A servo motor's encoder sits in a hollow at the rear, which this cover closes against coolant splash. Datum: the motor's axis and the bracket's rear face; mm, seen from the front.

- The bracket's outline is a cross 128.7 over its arms, which are 78.7 wide, on a round body of 125.7.
- Its hollow follows that outline 3.8 further in; between the arms its mouth is round, 118.1 across.
- Four M4 threads at (58, 33) and its quarter-turn copies, each in a boss 10 across that fills the hollow's corner there, flush with the rear face.
- Between the faces lies a soft sponge gasket, 2 thick, which seals when squeezed by a third. It must not be crushed further.
- Encoder parts come within 4.5 of the rear face, near the axis.
- 35 is free behind the face.
- The cover comes off for service and must find its place again.
- Needed: 6,000 a year.

The screws stand 94 mm apart, so the plate must stay flat between them under the sponge's push. I die-cast it in A380, 2.5 mm thick, with a crown 88 mm across that stands 1.5 mm out and stiffens the middle.

A pad 1.35 mm high at each screw meets the bracket and stops the squeeze there: 2.0 to 1.35 mm is a third, however hard the screw is drawn. A round lip, 117.4 mm across and 4 high, drops into the 118.1 mm mouth and centres the cover. It enters the hollow by 2.65 mm, far outside the encoder parts near the axis. The outline stays 1.2 mm inside the bracket's edge, so small errors between the castings do not make an overhang. Only the four 4.5 mm holes are drilled.

The model, in build123d:

```python
"""Encoder cover."""

import math
from build123d import *

STOCK = 0.5
CORE_DRAFT = 3
CLEAR = {3: 3.4, 4: 4.5, 5: 5.5, 6: 6.6}  # clearance holes
FITTED_SPONGE = 1.35
FLANGE = 130
REAR_LONG, ARM, REAR_BARREL_D, REAR_DRAFT = 48, 80, 127, 0.75
ARM_EDGE, ARM_ROOT = 1.5, 3
ROOM_CORNER = 3
COVER_SCREW = (58, 33)
COVER_T, COVER_INSET, COVER_LIP, COVER_LIP_D = 2.5, 1.2, 4, 117.4
COVER_CROWN_D = 88
COVER_CROWN = 1.5
COVER_PAD_D = 6.5


def quarters(point):
    """A point and its three copies, a quarter turn apart."""
    x, y = point
    return [(x, y), (-y, x), (-x, -y), (y, -x)]


def lean(depth, angle):
    return depth * math.tan(math.radians(angle))


def half_section(points):
    """A face to revolve about z, from (radius, z) or (radius, z, corner radius)."""
    with BuildSketch() as section:
        Polygon(*[p[:2] for p in points], align=None)
        for p in points:
            if len(p) == 3:
                fillet(section.vertices().sort_by_distance((p[0], p[1], 0))[0], p[2])
    return Plane.XZ * section.sketch


def drafted(sketch, start, end, angle):
    """The sketch's faces extruded from z = start to z = end, their sides leaning in by that angle."""
    neutral, solids = Plane((0, 0, start), z_dir=(0, 0, end - start)), []
    for face in sketch.faces():
        with BuildPart() as prism:
            extrude(Pos(0, 0, start) * face, amount=abs(end - start), dir=neutral.z_dir)
            draft(prism.faces().filter_by(lambda f: abs(f.normal_at().Z) < 0.5), neutral, angle)
        solids.append(prism.solid())
    return solids


def taper(d, high, angle):
    """A drafted boss or core pin, d across at z = 0."""
    with BuildPart() as pin:
        revolve(half_section([(0, 0), (d / 2, 0), (d / 2 - lean(abs(high), angle), high), (0, high)]), Axis.Z)
    return pin.part


def cross(inset=0.0, edge=ARM_EDGE, root=ARM_ROOT):
    """The body's outline: four arms on a barrel."""
    with BuildSketch() as outline:
        RectangleRounded(FLANGE - 2 * inset, ARM - 2 * inset, edge)
        RectangleRounded(ARM - 2 * inset, FLANGE - 2 * inset, edge)
        Circle(REAR_BARREL_D / 2 - inset)
        fillet([v for v in outline.vertices() if abs(math.hypot(v.X, v.Y) - REAR_BARREL_D / 2 + inset) < 0.01], root)
    return outline.sketch


COVER_SCREWS = quarters(COVER_SCREW)
REAR_INSET = lean(REAR_LONG + STOCK, REAR_DRAFT)


def encoder_cover_casting():
    """Its sealing face is z = 0. It stands on a pad at each screw, a round lip centres it and a low crown stiffens it."""
    lip, crown = COVER_LIP_D / 2, COVER_CROWN_D / 2
    with BuildPart() as casting:
        add(drafted(cross(REAR_INSET + COVER_INSET, ROOM_CORNER), 0, -COVER_T, CORE_DRAFT))
        fillet(casting.faces().sort_by(Axis.Z)[0].edges(), 1.2)
        Hole(lip - 1)
        revolve(half_section([(lip, -COVER_T), (lip, 0), (lip - 0.3, COVER_LIP, 0.6), (lip - 2.2, COVER_LIP, 0.6), (lip - 2.5, 0, 1), (crown + 2, 0, 3),
                              (crown - 1, -COVER_CROWN, 2), (0, -COVER_CROWN), (0, -COVER_CROWN - COVER_T), (crown, -COVER_CROWN - COVER_T, 3),
                              (crown + 3, -COVER_T, 2)]), Axis.Z)
        with Locations(*COVER_SCREWS):
            add(taper(COVER_PAD_D, FITTED_SPONGE, CORE_DRAFT))
    return casting.part


with BuildPart() as cover:
    add(encoder_cover_casting())
    with Locations(*COVER_SCREWS):
        Hole(CLEAR[4] / 2)

result = cover.part
```
